At the motor end of each of a mill's three ball screws, something soft must stop the nut when the motor stalls with 1.1 kN; that makes 120 pieces a year. Centred on the 12 mm screw, it sits on a flat bearing face with a 22 mm opening, and is struck either by a nut flange 26 mm across its flats or by a bracket end 28 mm wide that spans from 13 mm below the axis to 6.5 above, with a 14 mm slot for the screw. In one of the three places a floor runs 13.3 mm under the axis, and every millimetre of thickness costs travel.

A flat ring cut by laser from 2 mm nitrile sheet does this without a mould and takes little travel. It is glued to the bearing face.

The outside is 29 mm, and one flat at 13 mm from the centre clears the floor by 0.3 mm, so the same ring fits all three screws. The 16 mm bore leaves 2 mm round the screw and covers part of the bearing's opening against chips.

The face backs the rubber only outside 22 mm. Under the slotted bracket end about 170 mm² then carries the load: 1,100 / 170 = 6.5 MPa. That is high for repeated blows but acceptable for an occasional crash; how the ring lasts is still to be tested.

CAD program (CadQuery, mm):

```python
"""Buffer ring."""

import cadquery as cq

PAST = 20  # depth of the cut from the flat outward, more than the ring needs
NUT_FLATS = 26
BUFFER_RING_D, BUFFER_RING_BORE, BUFFER_RING_T = 29, 16, 2

ring = (
    cq.Workplane("XY")
    .circle(BUFFER_RING_D / 2)
    .circle(BUFFER_RING_BORE / 2)
    .extrude(BUFFER_RING_T)
)
# a flat clears the floor under the screw
flat = (
    cq.Workplane("XY")
    .center(0, -NUT_FLATS / 2 - PAST / 2)
    .rect(BUFFER_RING_D, PAST)
    .extrude(BUFFER_RING_T)
)

result = ring.cut(flat)
```
